- An 18 kg battery in a driving cart is held down by a steel strap across its top. This part fills the gap so that the battery neither rattles nor gets scratched.
- Strap: 50 mm wide and 2 mm thick, flat underneath over the battery, bent down at both ends with an inside radius of 2 mm; 281 mm between its legs.
- Battery top: flat painted steel, 280 mm long under the strap, edges rounded to 4 mm.
- Gap between the two once the strap is screwed down: 4 mm.
- It must stay with the strap when that is lifted off.
- Knocks from floor joints, about 1 g upward. 100 a year.

Foam does this job: it takes up the scatter in battery and strap heights and doesn't mark the paint. I make it 6 mm thick, so the 4 mm gap squeezes it by a third and keeps it pushing.

The pad is 46 x 260 mm. That is 2 mm inside the strap's edges on each side, so nothing sticks out to be torn. It ends 10 mm short of the battery's ends, clear of the strap's bends and the battery's rounded edges.

A knock of 1 g lifts with 18 x 9.81 = 177 N, which the battery's own weight just balances. The foam only has to add a light push, so I take a soft grade, about 3 kPa at a third of squeeze. Over 12,000 mm² that is 36 N, enough for knocks up to 1.2 g, and it bows the strap up by only about 0.6 mm. A stiff grade isn't needed: 15 kPa would push with about 180 N under a rigid strap, but this one would bow by about 1.5 mm and leave about 100 N.

A self-adhesive back holds it to the strap. It is cut from sheet by laser, because a cutting die isn't worth buying for 100 pads. The corners are rounded to 4 mm so that they don't peel.

The part in FreeCAD (millimetres):

```python
"""Battery pad."""

import FreeCAD as App
import Part
from FreeCAD import Vector

BATTERY_W = 280
STRAP_W = 50
BATTERY_PAD_T = 6


def block(x0, x1, y0, y1, z0, z1, r=0):
    """A box between limits, its upright edges rounded by r."""
    box = Part.makeBox(x1 - x0, y1 - y0, z1 - z0, Vector(x0, y0, z0))
    if not r:
        return box
    upright = [e for e in box.Edges if e.BoundBox.ZLength > (z1 - z0) / 2]
    return box.makeFillet(r, upright)


def slab(length, width, z0, z1, r=0, x=0, y=0):
    return block(x - length / 2, x + length / 2, y - width / 2, y + width / 2, z0, z1, r)


pad = slab(STRAP_W - 4, BATTERY_W - 20, 0, BATTERY_PAD_T, 4)

result = pad
Part.show(result)
```
